Needed: a lid for the electronics bay of a hexagonal bar robot, opened for soldering and USB access. Volume is 30 a year, indoor use.

Measured from the bar's centre, X along the bar and Z outward through the lid's ridge:
- the skin to continue is a hexagon 36 across flats, corners R2, one corner at +Z;
- the opening is 62.6 long and 32.6 wide at the skin, with sides square to the roof and a seat at z = 10.1;
- the shell beyond the opening is 1.6 thick and free underneath at the −X end, save for a flat antenna glued to its inner face from x = −32 outward, at y = 2.9 to 10.8;
- a 7 mm square boss with an M2 insert has its top at x = 26.5, z = 14.3; the M2 × 8 countersunk screw's head top is at z = 19.3;
- the control board lies loose on its rails; its radio can spans x = −15 to −3, y = ±5.5, top at z = 12.1, and must not lift;
- leads fill the bay inside |y| < 14.

There is one screw, and it sits near the +X end, so the other end needs its own hold. A tongue 5 mm wide and 2 mm thick reaches 2.5 mm past the lid and hooks under the shell. The lid goes in tongue first and swings down onto the screw.

It is a PLA roof, 1.2 mm thick, with solid rails along both sides that rest on the seat at z = 10.1. Between the rails it is hollow, which leaves the room for leads. Printing it upright on the screw end puts the tongue at the top and gives clean outer faces and rails. Inside, the post, the screw's boss and the tongue's root then stand out 7, 5 and 4 mm from the roof over nothing, so they are printed on supports that are broken away afterwards.

A small post hangs from the ridge over the radio can and stops at z = 12.3. That leaves 0.2 mm, so the board can barely lift but isn't pressed. The screw's boss is 7.4 mm across and bears on the body's boss; the head sinks below the ridge.

CAD program (FreeCAD, mm):

```python
"""Controller cover."""

import math
import FreeCAD as App
import Part
from FreeCAD import Vector

SLIDE_PLAY = 0.2
LEAD_IN = 0.4
SCREW_HEAD_D = 4.48
SHORT_SCREW, LONG_SCREW = 8, 20
SCREW_HOLE_D, SCREW_WELL_D = 2.4, 4.6
INSERT_LENGTH = 3
HOUSING_SIZE = 15
BODY_LENGTH, BODY_FLATS, BODY_CORNER_R = 160, 36, 2
WALL = 1.6
ROOF_ANGLE = 30
ROOF_SLOPE, ROOF_COS = math.tan(math.radians(ROOF_ANGLE)), math.cos(math.radians(ROOF_ANGLE))
RIDGE = BODY_FLATS / 2 / ROOF_COS
FLOOR_FACE = HOUSING_SIZE / 2
LEDGE_Y = 14
COVER_LENGTH, COVER_WALL, COVER_BOSS = 62, 1.2, 7
CONTROLLER_COVER_WIDTH, CONTROLLER_SEAT = 32, 10.1
CONTROLLER_SCREW_X, CONTROLLER_BOSS_TOP = 26.5, 14.3
TONGUE_LENGTH, TONGUE_WIDTH, TONGUE_THICKNESS = 2.5, 5, 2
RIB = 1.4
PHOTON_BOARD = 1.6
PHOTON_X = -7
PHOTON_STANDOFF = 1  # room for the solder joints
RADIO_X, RADIO_HEIGHT = -2, 2
SHORT_HEAD = Vector(0, 0, SHORT_SCREW - INSERT_LENGTH)
PHOTON = Vector(PHOTON_X, 0, FLOOR_FACE + PHOTON_STANDOFF)


def hexagon(inset=0.0, x=0.0):
    """The body's section, so far inside its skin."""
    def polar(radius, angle):
        a = math.radians(angle)
        return Vector(0, radius * math.cos(a), radius * math.sin(a))

    radius = BODY_CORNER_R - inset
    arcs = []
    for i in range(6):
        angle = ROOF_ANGLE + 60 * i
        center = Vector(x, 0, 0) + polar((BODY_FLATS / 2 - BODY_CORNER_R) / ROOF_COS, angle)
        arcs.append([center + polar(radius, angle + turn) for turn in (-30, 0, 30)])
    edges = []
    for i, arc in enumerate(arcs):
        edges.append(Part.Arc(*arc).toShape())
        edges.append(Part.LineSegment(arc[2], arcs[(i + 1) % 6][0]).toShape())
    return Part.Face(Part.Wire(edges))


def prism(inset=0.0, length=BODY_LENGTH):
    return hexagon(inset, -length / 2).extrude(Vector(length, 0, 0))


def cover_room(width, seat):
    """The room above a cover's seat, so wide at the skin, its sides square to the roof."""
    skin = RIDGE - width / 2 * ROOF_SLOPE
    low, high = (width / 2 + (z - skin) * ROOF_SLOPE for z in (seat, RIDGE))
    x = -COVER_LENGTH / 2
    section = Part.makePolygon([Vector(x, -low, seat), Vector(x, low, seat), Vector(x, high, RIDGE),
                                Vector(x, -high, RIDGE), Vector(x, -low, seat)])
    return Part.Face(section).extrude(Vector(COVER_LENGTH, 0, 0))


def screw_well():
    """The room for a sunk M2 screw whose head lies at z = 0."""
    low, high = (SCREW_HOLE_D - SCREW_HEAD_D) / 2, (SCREW_WELL_D - SCREW_HEAD_D) / 2
    hole = Part.makeCylinder(SCREW_HOLE_D / 2, low + LONG_SCREW, Vector(0, 0, -LONG_SCREW))
    sink = Part.makeCone(SCREW_HOLE_D / 2, SCREW_WELL_D / 2, high - low, Vector(0, 0, low))
    well = Part.makeCylinder(SCREW_WELL_D / 2, RIDGE - high, Vector(0, 0, high))
    return hole.multiFuse([sink, well]).removeSplitter()


def roof(width, seat, screw_x, boss_top):
    """A cover folded over the ridge, with a rail along each edge and a boss for its screw."""
    hollow = prism(COVER_WALL).common(
        Part.makeBox(BODY_LENGTH, 2 * LEDGE_Y, 2 * RIDGE, Vector(-BODY_LENGTH / 2, -LEDGE_Y, -RIDGE)))
    cover = cover_room(width, seat).common(prism()).cut(hollow)
    foot = Vector(screw_x, 0, boss_top)
    boss = Part.makeCylinder(COVER_BOSS / 2 + SLIDE_PLAY, RIDGE, foot).common(prism(COVER_WALL / 2))
    cover = cover.fuse(boss).removeSplitter()
    return cover.cut(screw_well().translated(foot + SHORT_HEAD))


cover = roof(CONTROLLER_COVER_WIDTH, CONTROLLER_SEAT, CONTROLLER_SCREW_X, CONTROLLER_BOSS_TOP)
top = RIDGE - WALL / ROOF_COS - TONGUE_WIDTH / 2 * ROOF_SLOPE - SLIDE_PLAY

# hooks under the shell at the end without a screw
end, bottom = -COVER_LENGTH / 2, top - TONGUE_THICKNESS
outline = [
    (end - TONGUE_LENGTH, bottom),
    (end + 2 * TONGUE_LENGTH, bottom),
    (end + 2 * TONGUE_LENGTH, bottom + RIDGE),
    (end, bottom + RIDGE),
    (end, top),
    (end - TONGUE_LENGTH + LEAD_IN, top),
    (end - TONGUE_LENGTH, top - LEAD_IN),
]
points = [Vector(x, -TONGUE_WIDTH / 2, z) for x, z in outline]
tongue = Part.Face(Part.makePolygon(points + points[:1])).extrude(Vector(0, TONGUE_WIDTH, 0))

# keeps the controller down
stop = Part.makeBox(4 * RIB, 2 * RIB, RIDGE,
                    PHOTON + Vector(RADIO_X, -RIB, PHOTON_BOARD + RADIO_HEIGHT + SLIDE_PLAY))

inside = prism(COVER_WALL / 2)
result = cover.multiFuse([tongue.common(inside), stop.common(inside)]).removeSplitter()
Part.show(result)
```
